A visible panel is needed for the top of a robotic mower, round its keypad and stop button. Datum: x aft of the drive axle, z up from the housing's flat seat, mm.

- Seat: about 294×119, x=−53 to 240.
- Ø2.9 screws come up at (0,±32) and (173,±39), through wells Ø8.1 and 2.2 high. Each well must seal with an O-ring 5.5×1.5.
- The keypad's turret, Ø79 at its top, stands at x=134 and rises to z=24.5.
- The stop button, x=185 to 232 and 88 wide, moves 3 down. A spring lifts it with 6 N; the panel must stop its flange, 2 wider all round, at z=5.3.
- A trim ring surrounds the raised part; its opening runs from x=−48 to 235, 108 wide.
- Rain runs in round keypad and button and must not stand there.
- Sun, hose water; no visible fasteners. 100,000 a year.

Sun and looks decide the material: ASA keeps its colour outdoors and moulds with a gloss. The wall is 2.2 mm.

The panel is a low tray whose edge disappears under the trim, with a domed field rising through the trim's opening. The field ends ahead of the button, where the tray's flat top runs on at z=7.5. Its underside is then at 5.3, just where the button's flange must stop.

The keypad hole is 80.8 mm, which leaves 0.9 mm round the turret's top. The button's opening follows its outline with 0.5 mm to spare.

Four 5.8 mm bosses hang from the underside and take the screws from below, so none shows. Each enters a well, where the 1.15 mm gap squeezes the 1.5 mm O-ring by about a quarter. The bosses' flat roots end inside the wall, about 1.5 mm below the visible face. With roots 0.5 mm lower, a slit of up to 0.24 mm would stay open on the higher side of the sloping underside, which no mould can form.

Water that gets in leaves through six notches, 10 × 3 mm, in the tray's foot. They lie outside the visible field.

The part in CadQuery (millimetres):

```python
"""Centre panel. Here z counts from the lawn, so the housing's flat seat lies at z = 180.5."""

import math
import cadquery as cq

CROWN_X, CROWN_Z, FENDER_Y, FENDER_Z = 100, 207.5, 158, 218
PLINTH_Z, TRAY_Z, PANEL_END, PANEL_WALL = 180.5, 188, 183, 2.2
KEYPAD_X = 134
KEYPAD_Z = 205
BEZEL_D = 80
CONSOLE_ENDS, CONSOLE_SIDE_R = [(1, 49), (188, 47)], 780  # centre and radius of each end
PANEL_CROWN = [(-60, 194.5), (5, 209.5), (70, 208.5), (135, 209.5), (200, 203.5)]  # poles of the panel's centre line
PANEL_SCREWS = [(0, 32), (173, 39)]
PANEL_BOSS_D = 5.8
TRAY_DRAINS, TRAY_DRAIN_W, TRAY_DRAIN_H = [(-48, 14), (88, 56), (235, 14)], 10, 3
BUTTON = [(185, 0), (185, 16), (185, 31), (187, 42), (196, 44), (209, 39), (221, 29), (229, 15), (232, 0)]
PILOT_29 = 2.3


def both(places):
    """Each place, and its mirror image on the other side of the mower."""
    return [(x, side * y) for x, y in places for side in (1, -1)]


def post(x, y, root, tip, d, draft):
    """A round post or hole that is d across at its tip and widens to its root."""
    height = abs(tip - root)
    root_r = d / 2 + height * math.tan(math.radians(draft))
    return cq.Solid.makeCone(root_r, d / 2, height, cq.Vector(x, y, root), cq.Vector(0, 0, tip - root))


def crown(x, y):
    """Height of the mower's cover round the panel; here it only sets how high the screw bosses and their pilot holes reach."""
    dome = CROWN_Z - (46 * ((CROWN_X - x) / 256) ** 2.6 if x < CROWN_X else 15 * ((x - CROWN_X) / 183) ** 2) - y * y / 725
    inboard = FENDER_Y - abs(y)
    fender = FENDER_Z - x * x / (240 if x < 0 else 205) - inboard / 5 - inboard**2 / 420
    return dome + 6 * math.log1p(math.exp((fender - dome) / 6))


def loop(half, steps=3):
    """Points of the smooth closed curve through a half outline and its mirror image."""
    given = [cq.Vector(x, y, 0) for x, y in half] + [cq.Vector(x, -y, 0) for x, y in half[-2:0:-1]]
    poles, n = given, len(given)
    for _ in range(12):
        poles = [poles[i] + given[i] - (poles[i - 1] + poles[i] * 4 + poles[(i + 1) % n]) * (1 / 6) for i in range(n)]
    weights = [((1 - t) ** 3, 3 * t**3 - 6 * t * t + 4, 1 + 3 * (t + t * t - t**3), t**3) for t in (k / steps for k in range(steps))]
    return [sum((poles[(i + k - 1) % n] * (w[k] / 6) for k in range(4)), cq.Vector(0, 0, 0)) for i in range(n) for w in weights]


def grown(points, by):
    """A clockwise outline, moved outward."""
    return [
        p + cq.Vector(a.y - b.y, b.x - a.x, 0).normalized() * by
        for a, p, b in zip(points[-1:] + points, points, points[1:] + points[:1])
    ]


def oval(grow, root, tip, draft=1.5):
    """A drafted prism on the console's outline of four tangent arcs, so much larger at its tip."""
    (x0, r0), (x1, r1) = CONSOLE_ENDS
    grow += (tip - root) * math.tan(math.radians(draft))
    along = ((CONSOLE_SIDE_R - r0) ** 2 - (CONSOLE_SIDE_R - r1) ** 2 + (x1 - x0) ** 2) / (2 * (x1 - x0))
    centre = cq.Vector(x0 + along, math.sqrt((CONSOLE_SIDE_R - r0) ** 2 - along**2), 0)
    side = [centre + (cq.Vector(x, 0, 0) - centre).normalized() * (CONSOLE_SIDE_R + grow) for x in (x0, centre.x, x1)]
    (ax, ay), (bx, by), (cx, cy) = [(p.x, p.y) for p in side]
    return (
        cq.Workplane("XY", origin=(0, 0, root))
        .moveTo(ax, ay)
        .threePointArc((bx, by), (cx, cy))
        .threePointArc((x1 + r1 + grow, 0), (cx, -cy))
        .threePointArc((bx, -by), (ax, -ay))
        .threePointArc((x0 - r0 - grow, 0), (ax, ay))
        .close()
        .extrude(tip - root, taper=draft)
    )


def button_prism(grow, root, tip):
    points = grown(loop(BUTTON, 2), grow)
    return (
        cq.Workplane("XY", origin=(0, 0, root))
        .spline(points, periodic=True, parameters=list(range(len(points) + 1)), makeWire=True)
        .extrude(tip - root)
    )


def above_field(inset):
    """The space over the domed field, whose cross-section is a parabola that drops 5 at y = 60."""
    centre_line = cq.Edge.makeBezier([cq.Vector(x, 0, z - inset) for x, z in PANEL_CROWN])
    points = [
        [p + cq.Vector(0, y, -5 * (y / 60) ** 2) for y in range(-60, 61, 10)]
        for p in centre_line.positions([k / 26 for k in range(27)])
    ]
    field = cq.Face.makeSplineApprox(points, tol=1e-3, minDeg=3, maxDeg=8)
    return cq.Solid.extrudeLinear(field, cq.Vector(0, 0, 40))


def panel_form(inset):
    """The centre panel as a solid: a tray under the trim, and the domed field inside it."""
    end = cq.Plane(origin=(PANEL_END - inset, 0, TRAY_Z), xDir=(0, 1, 0), normal=(1, 0, 0.03))
    # the keypad lies in a shallow dish, which shows as a crescent ahead of it
    dish = cq.Solid.makeCone(43, 63, 7, cq.Vector(KEYPAD_X - 4, 0, KEYPAD_Z - 0.5 - inset), cq.Vector(0, 0, 1))
    return (
        oval(-2.8 - inset, PLINTH_Z + 1, 212)
        .cut(cq.Workplane(obj=above_field(inset)))
        .cut(cq.Workplane(end).rect(200, 200).extrude(100))
        .cut(cq.Workplane(obj=dish))
        .union(oval(3 - inset, PLINTH_Z - inset, TRAY_Z - inset))
    )


def tray_drains():
    """Notches in the tray's foot let out the rain that runs in round the keypad and the stop button"""
    height = TRAY_DRAIN_H + 1
    width = TRAY_DRAIN_W + 2 * height * math.tan(math.radians(5))
    return (
        cq.Workplane("XY", origin=(0, 0, PLINTH_Z - 1))
        .pushPoints(both(TRAY_DRAINS))
        .rect(width, width)
        .extrude(height, taper=5)
    )


panel = panel_form(0).cut(panel_form(PANEL_WALL)).cut(tray_drains())

# the bosses' flat roots end inside the sloping wall, so that no slit stays open
for x, y in both(PANEL_SCREWS):
    panel = panel.union(cq.Workplane(obj=post(x, y, crown(x, y) - 1, PLINTH_Z, PANEL_BOSS_D, 0.6)))
panel = (
    panel.edges("%CIRCLE")
    .filter(lambda e: abs(2 * e.radius() - PANEL_BOSS_D) < 0.01 and e.Center().z < TRAY_Z)
    .chamfer(0.4)
)
for x, y in both(PANEL_SCREWS):
    panel = panel.cut(cq.Workplane(obj=post(x, y, PLINTH_Z, crown(x, y) - 3, PILOT_29 - 0.3, 0.5)))

keypad_hole = cq.Workplane("XY", origin=(KEYPAD_X, 0, 195)).circle((BEZEL_D + 0.8) / 2).extrude(212 - 195)
panel = panel.cut(keypad_hole).cut(button_prism(0.5, TRAY_Z - 4, TRAY_Z + 0.1))

result = panel
```
